- 300 a year, for the inside of an indoor robot's nose.
- The plate stands upright and carries a controller board and a Raspberry Pi stacked in front of it, about 0.15 kg together. A ribbon plug is pushed on toward the plate with some 40 N.
- Datum: x from the robot's middle, y up.
- Behind it are two level bars, 8 mm square, at y = 22 and y = −27, reaching to x = ±40, with M3 threads at x = ±24.5. The edges of two frame plates stand flush with them, just outside x = ±40.
- The boards' four M2.5 posts stand on a 58 × 49 pattern with its middle at x = 16.5, y = 10.
- Room: x = ±80, y from −35 to 55.
- The wiring harness comes over the plate's top edge near x = 40, and the lamp's lead from the front, both to plugs on the controller board. No lead runs past the sides, but spare places for cable ties are wanted near the edges.

The boards need an insulating, flat carrier, and phenolic laminate gives both straight off the router.

I make it 142 × 76 mm with 12 mm corners, so it reaches well past the frame plates and leaves 9 mm free on each side. Four 3.4 mm holes meet the bars and four 2.9 mm holes take the screws of the board posts. Three spare 3 mm holes near the edges hold cable ties.

Thickness is 3 mm. The ribbon plug's 40 N over the 49 mm between the bars bends it with 40 × 49 / 4 = 490 N mm. Even if only a 40 mm strip carries that, its section is 60 mm³ and the stress 8 MPa, so the plate hardly gives while someone plugs in.

Outside the frame plates there is a 14 × 34 mm window on each side, with a 6 mm slot below it.

The part in FreeCAD (millimetres):

```python
"""Board plate."""

import math
import FreeCAD as App
import Part
from FreeCAD import Vector

CLEAR = {2.5: 2.9, 3: 3.4, 4: 4.5, 5: 5.5, 6: 6.6, 8: 8.5}
SHELF_T = 3
BAR_SCREW = 24.5
BOARD_PLATE_HALF = 71
BOARD_PLATE_V = (-34, 42)
BOARD_BARS = (22, -27)
BOARD_PLATE_HOLES, SPARE_HOLE = [(-45.5, 34.5), (-67.5, 18), (67.5, 18)], 3  # spare holes for cable ties
PI_SIZE, PI_HOLES, PI_AT = (85, 56), (58, 49, 3.5), (6.5, 10)  # Raspberry Pi 4: outline, M2.5 holes and their edge distance
PI_SCREWS = [(PI_SIZE[0] / 2 - PI_HOLES[2] - dx, dy * PI_HOLES[1] / 2) for dx in (0, PI_HOLES[0]) for dy in (1, -1)]


def both(points):
    """The points, and their mirror images across x = 0."""
    return [(s * x, y) for x, y in points for s in (1, -1)]


def slot(a, b, width):
    r = width / 2
    angle = math.atan2(b[1] - a[1], b[0] - a[0])
    along = Vector(r * math.cos(angle), r * math.sin(angle), 0)
    across = Vector(-along.y, along.x, 0)
    a, b = Vector(*a, 0), Vector(*b, 0)
    wire = Part.Wire([
        Part.LineSegment(a - across, b - across).toShape(),
        Part.Arc(b - across, b + along, b + across).toShape(),
        Part.LineSegment(b + across, a + across).toShape(),
        Part.Arc(a + across, a - along, a - across).toShape(),
    ])
    return Part.Face(wire).extrude(Vector(0, 0, SHELF_T))


def circles(points, d):
    return [Part.makeCylinder(d / 2, SHELF_T, Vector(x, y, 0)) for x, y in points]


def panel(x, y, length, width, radius):
    """A plate with rounded corners, centred on (x, y)."""
    box = Part.makeBox(length, width, SHELF_T, Vector(x - length / 2, y - width / 2, 0))
    corners = [e for e in box.Edges if e.BoundBox.ZLength > SHELF_T / 2]
    return box.makeFillet(radius, corners)


y0, y1 = BOARD_PLATE_V
plate = panel(0, (y0 + y1) / 2, 2 * BOARD_PLATE_HALF, y1 - y0, 12)

cutouts = []
for x, y in both([(57, 6)]):
    cutouts.append(panel(x, y, 14, 34, 4))
    cutouts.append(slot((x - 8, -24), (x + 8, -24), 6))
cutouts += circles(both([(BAR_SCREW, v) for v in BOARD_BARS]), CLEAR[3])
cutouts += circles(BOARD_PLATE_HOLES, SPARE_HOLE)
cutouts += circles([(PI_AT[0] + x, PI_AT[1] + y) for x, y in PI_SCREWS], CLEAR[2.5])

result = plate.cut(cutouts)
Part.show(result)
```
